- Job: gives the end of a welded robot-track section a threaded place, so that a flat strap can tie it to the next section.
- Datum: the section's end face (y = 0) and its centre line (x = 0).
- It sits on a tie tube, 120 wide, 40 high, 6 mm wall, corners rounded to 12 mm outside, that lies from y = 22 to y = 142 and runs 556 mm across the bed.
- The strap above is 12 mm thick. Its M12 x 25 cap screws stand at x = 0 and ±68, y = 42 and 102.
- A sheet deck lies 72 mm above the tube.
- Load: 16 kN along the bed, either way, when the carriage hits its end buffers.
- Indoors, in a welding cell. The strap is removed when the track moves house.
- 240 a year.

The tie tube's 6 mm wall would hold an M12 by little more than three threads, so the pad has to supply the thread depth. Under a 12 mm strap an M12 x 25 reaches 13 mm down. A 15 mm plate takes all of it, and the screw does not touch the tube.

S235 plate welds to the tube without preparation, and a laser cuts the outline. At 184 x 100 mm with 6 mm corners it leaves 18 mm beside the outer threads and 14 mm before and behind them. Its front edge is level with the tube's edge at y = 22. There it overhangs the tube's rounded corner by 12 mm, so it is fillet welded along its sides and rear edge only. At 4 mm throat those 360 mm of weld see about 11 N/mm2 in shear under 16 kN.

The six M12 threads are cut in a jig after welding, so weld shrinkage cannot shift the pattern. Their 10.2 mm core holes run on through the tube's upper wall, so that the tap can cut full thread through all 15 mm of the pad. Six screws at about 39 kN each hold 35 kN by friction (0.15), twice the 16 kN asked. They are not loaded in shear.

The part in build123d (millimetres):

```python
"""Joint pad. The origin is the middle of its underside, which lies on the tie tube 72 mm from the section's end face."""

from build123d import *

END_R = 6
JOINT_W = 184
JOINT_L = 100
JOINT_T = 15
JOINT_HOLES = [(x, y) for x in (-68, 0, 68) for y in (-30, 30)]
DOWN = (Align.CENTER, Align.CENTER, Align.MAX)


def on_top(places, z):
    return [Location((x, y, z)) for x, y in places]


def drill(mouths, d, depth):
    if mouths:
        with Locations(*mouths):
            Cylinder(d / 2, depth, align=DOWN, mode=Mode.SUBTRACT)


with BuildPart() as pad:
    with BuildSketch():
        RectangleRounded(JOINT_W, JOINT_L, END_R)
    extrude(amount=JOINT_T)
    drill(on_top(JOINT_HOLES, JOINT_T), 12, JOINT_T)

result = pad.part
```
